Inside a twin-tube damper, this tube is the cylinder in which the piston runs.

Datum: its lower end face, which stands on the base valve's flange. The base valve enters it with a spigot 32.35 mm across and 6 mm long. At the top the rod guide's shoulder bears on the other end face, 363.55 mm up, and enters with a spigot 32.32 mm across and 7 mm long. Both must seal and line up with the bore. The piston's band is 31.95 mm across and runs between 36 and 179 mm above the datum.

Peak oil pressure is 120 bar. The two ends are clamped together lengthwise. The space outside stores oil and gas, so keep the outside within 35.5 mm. Yearly need: 4,000.

The band sets the bore at 32 mm, and the oil store wants a thin wall. Drawn S355 tube of 35 mm outside leaves 1.5 mm.

Each end is bored to a socket of 32.3 mm, so the spigots press in by 0.05 mm at the base valve and 0.02 mm at the guide. The wall there is 1.35 mm, and 120 bar gives 12 x 16.15 / 1.35 = 144 MPa, the highest hoop stress from pressure. The press fit at the base valve puts up to about 300 MPa in the wall by itself.

The sockets are 7.5 mm deep, more than either spigot is long, so the clamping load goes through the end faces and the spigots never bottom. A lead-in 1 mm long starts each press fit straight, and a short cone joins socket to bore. Both ends are alike, so the tube can't be fitted upside down.

The ends are faced square, and the bore is honed for the band.

The part in CadQuery (millimetres):

```python
"""Inner tube."""

from math import sqrt
import cadquery as cq

TOP = 405
BAND_D = 47.7
SEAT_D = 44.5
LIP_T = (BAND_D - SEAT_D) / 2
BOTTOM = 2
CAP_T = 3
DOME_R = 48
BORE = 32
INNER_WALL = 1.5
SOCKET_D = 32.3
SOCKET_L = 7.5
LEAD, LEAD_L = 0.4, 1  # lead-in of each press fit
FOOT_H = 8
FOOT_FLAT = 31.5
BASE_FLANGE = 3
SEAL_T = 3
GUIDE_H = 18
INNER_D = BORE + 2 * INNER_WALL
FOOT_Z = BOTTOM + DOME_R - sqrt((DOME_R - CAP_T) ** 2 - (FOOT_FLAT / 2) ** 2)  # the base valve's feet stand in the domed bottom cap of the damper
BASE_Z = FOOT_Z + FOOT_H
SEAL_Z = TOP - LIP_T - SEAL_T
GUIDE_Z = SEAL_Z - GUIDE_H
INNER_Z = BASE_Z + BASE_FLANGE


def turned(*profile):
    """A body of revolution from (diameter, z) corners."""
    return (
        cq.Workplane("XZ")
        .polyline([(d / 2, z) for d, z in profile])
        .close()
        .revolve(360, (0, 0, 0), (0, 1, 0))
    )


length = GUIDE_Z - INNER_Z
end = [(INNER_D, 0), (SOCKET_D + 2 * LEAD, 0), (SOCKET_D, LEAD_L), (SOCKET_D, SOCKET_L), (BORE, SOCKET_L + 1)]

result = turned(*end, *[(d, length - z) for d, z in end[::-1]])
```
